For the front end of a robot's counterbalance cylinder, 300 a year:

- It closes the barrel, holds the rod's gland and links the oil to two accumulators.
- Datum: the rod's axis, and the front face of the barrel's copper ring (64 x 76 x 1.5 mm). The barrel is 76.2 mm outside, and its bore opens to 66.5 mm at the ring. The rod is 40 mm.
- Gland: 58 mm body, 52 mm neck. Oil pushes it forward onto a shoulder 25 mm ahead of the datum. Its circlip bears on the head's front face, 34.8 mm ahead.
- Four M12 tie bolts on a 100 mm circle, heads in front.
- Accumulators: 90 mm across, M18 x 1.5 studs 14 mm long, pointing back beside the barrel. Their axes lie 160 mm below the rod and 48 mm to each side.
- Also to connect: a pressure gauge (M18 x 1.5), a filling valve and a relief valve (both M14 x 1.5).
- Pressure: up to 340 bar.

Pipes between cylinder and accumulators would add joints that can leak at 340 bar. One block with drilled galleries needs none, and it can be sawn from 60 mm S355 plate and milled to 50.8 mm without a casting pattern.

The plan is narrow round the barrel and widens to 148 mm for the accumulators, which hang 6 mm apart. A 14 mm gallery runs from the lower end into the cylinder's room. A 12 mm cross gallery meets it, and a 10 mm way rises to it from each accumulator. The mouths of both galleries are tapped M18: one takes the gauge, the other a plug. The two valves enter the long gallery from the front.

The barrel's seat, the 64 mm oil room and the gland's shoulder are bored from the rear, so they share one axis. Oil reaches out to 66.5 mm at the copper ring, and pushes the head off with 34 x (3,473 - 1,257) = 75 kN, or 19 kN a tie bolt. The bolt heads are sunk 14 mm.

The part in build123d (millimetres):

```python
"""Cylinder head. z runs forward along the rod's axis from the head's rear face, 16 mm behind the brief's datum; x points up.
HEAD_AT and BARREL_TO are measured from the pin at the cylinder's rear end."""

import math
from typing import NamedTuple
from build123d import *

class Holes(NamedTuple):
    """Holes at points of a plane whose z looks out of the metal. kind: drill, ream or tap; sink: diameter and depth of a counterbore; fine: a fine pitch; cone: another drill point than the usual."""
    plane: Plane
    points: list
    d: float
    depth: float
    kind: str = "drill"
    through: bool = False
    sink: tuple = (0, 0)
    fine: float = 0
    cone: float = 0

    @property
    def pitch(self):
        return (self.fine or PITCH[self.d]) if self.kind == "tap" else 0


def polar(radius, angle):
    return radius * math.cos(math.radians(angle)), radius * math.sin(math.radians(angle))


def circle_of(radius, count, start=0.0):
    return [polar(radius, start + 360 * k / count) for k in range(count)]


def grid(xs, ys):
    return [(x, y) for x in xs for y in ys]


def facing(way, x=0.0, y=0.0, z=0.0):
    """The plane through a point that looks along an axis. Its own x is the piece's x (y where it looks along x)."""
    normal = [0, 0, 0]
    normal["xyz".index(way[1])] = 1 if way[0] == "+" else -1
    return Plane((x, y, z), x_dir=(0, 1, 0) if way[1] == "x" else (1, 0, 0), z_dir=normal)


PITCH = {3: 0.5, 4: 0.7, 5: 0.8, 6: 1, 8: 1.25, 10: 1.5, 12: 1.75, 14: 1.5, 16: 2, 18: 1.5, 20: 2.5, 22: 1.5, 24: 3, 25: 1.5}
DRILL_POINT = 140
TAP_RUN_OUT = 3
LEAD_IN = 0.5
BARREL_TO = 360.5
SEAL_T = 1.5
TIE_BOLTS = circle_of(50, 4, 45)
HEAD_AT, HEAD_T, GALLERY_AT, GLAND_SHOULDER = 346, 50.8, 29, 41
HEAD_DROP, HEAD_HALF, ACCUMULATOR_DROP, ACCUMULATOR_ASIDE = 188, 74, 160, 48  # the two accumulators hang side by side under the barrel
HEAD_SIDE = [(52, 52, 12), (-50, 52, 40), (-128, HEAD_HALF, 20), (-HEAD_DROP, HEAD_HALF, 12)]
HEAD_PLAN = HEAD_SIDE + [(x, -y, r) for x, y, r in HEAD_SIDE[::-1]]
HEAD_BORE, GLAND_BORE = (facing("-z"), [(76.4, BARREL_TO + SEAL_T - HEAD_AT), (64, GLAND_SHOULDER)]), (facing("-z", z=GLAND_SHOULDER), [(52, HEAD_T - GLAND_SHOULDER)])
HEAD_TIE_HOLES = Holes(facing("+z", z=HEAD_T), TIE_BOLTS, 13.5, HEAD_T, through=True, sink=(20, 14))
HEAD_PORTS = Holes(facing("-z"), grid((-ACCUMULATOR_DROP,), (-ACCUMULATOR_ASIDE, ACCUMULATOR_ASIDE)), 18, 15, "tap")  # all ports are ISO 9974-1, with a bonded seal on a bare, milled face
HEAD_WAYS = Holes(HEAD_PORTS.plane, HEAD_PORTS.points, 10, GALLERY_AT)
HEAD_GALLERIES = [Holes(facing("+y", -ACCUMULATOR_DROP, HEAD_HALF, GALLERY_AT), [(0, 0)], 12, HEAD_HALF + ACCUMULATOR_ASIDE + 7),
                  Holes(facing("-x", -HEAD_DROP, 0, GALLERY_AT), [(0, 0)], 14, HEAD_DROP - 28, through=True)]
HEAD_END_PORTS = [gallery._replace(d=18, depth=15, kind="tap", through=False) for gallery in HEAD_GALLERIES]
HEAD_VALVE_PORTS = Holes(facing("+z", z=HEAD_T), grid((-122, -84), (0,)), 14, 13, "tap")


def outline(corners):
    """A face from corners (x, y) or (x, y, radius)."""
    spans = []
    for k, (x, y, *r) in enumerate(corners):
        here = Vector(x, y)
        back, on = ((Vector(*corners[i % len(corners)][:2]) - here).normalized() for i in (k - 1, k + 1))
        half = math.radians(back.get_angle(on)) / 2
        if r and r[0]:
            leg = r[0] / math.tan(half)
            spans.append((here + back * leg, here + (back + on).normalized() * (r[0] / math.sin(half) - r[0]), here + on * leg))
        else:
            spans.append((here,))
    edges = []
    for span, following in zip(spans, spans[1:] + spans[:1]):
        if len(span) == 3:
            edges.append(Edge.make_three_point_arc(*span))
        if (following[0] - span[-1]).length > 1e-6:
            edges.append(Edge.make_line(span[-1], following[0]))
    return Face(Wire(edges))


def spin(profile, plane=Plane.XY, mode=Mode.ADD):
    """Revolves a profile of (radius, height) corners about the plane's normal."""
    return revolve(plane.location * Plane.XZ.location * outline(profile), Axis(plane.origin, plane.z_dir), mode=mode)


def prism(corners, z0, z1, plane=Plane.XY, mode=Mode.ADD):
    return extrude(plane.offset(z0).location * outline(corners), z1 - z0, dir=plane.z_dir, mode=mode)


def bore(plane, steps):
    """A stepped bore under the plane: (diameter, depth) from the mouth inward, with a lead-in at the mouth."""
    r = steps[0][0] / 2
    profile, top = [(0, 0), (r + LEAD_IN, 0)], LEAD_IN
    for d, depth in steps:
        profile += [(d / 2, -top), (d / 2, -depth)]
        top = depth
    spin([*profile, (0, -top)], plane, Mode.SUBTRACT)


def drill(*patterns):
    """Cuts hole patterns. A blind hole ends in the drill's point."""
    tools = []
    for h in patterns:
        r, end = h.d / 2, h.depth
        profile = [(0, 0), *([(h.sink[0] / 2, 0), (h.sink[0] / 2, -h.sink[1])] if h.sink[0] else []), (r, -h.sink[1]), (r, -end)]
        if not h.through and h.kind != "drill":
            r, deeper = (r - h.pitch / 2, TAP_RUN_OUT * h.pitch) if h.kind == "tap" else (r - 0.25, 0.02 if h.cone else 1)
            profile += [(r, -end), (r, -end - deeper)]
            end += deeper
        point = 0 if h.through else r / math.tan(math.radians((h.cone or DRILL_POINT) / 2))
        tool = Solid.revolve(Plane.XZ.location * outline([*profile, (0, -end - point)]), 360, Axis.Z)
        tools += [h.plane.location * Pos(x, y) * tool for x, y in h.points]
    add(tools, mode=Mode.SUBTRACT)


with BuildPart() as head:
    prism(HEAD_PLAN, 0, HEAD_T)
    bore(*HEAD_BORE)
    bore(*GLAND_BORE)
    drill(HEAD_TIE_HOLES, *HEAD_GALLERIES)
    drill(HEAD_PORTS, *HEAD_END_PORTS, HEAD_VALVE_PORTS)
    drill(HEAD_WAYS)

result = head.part
```
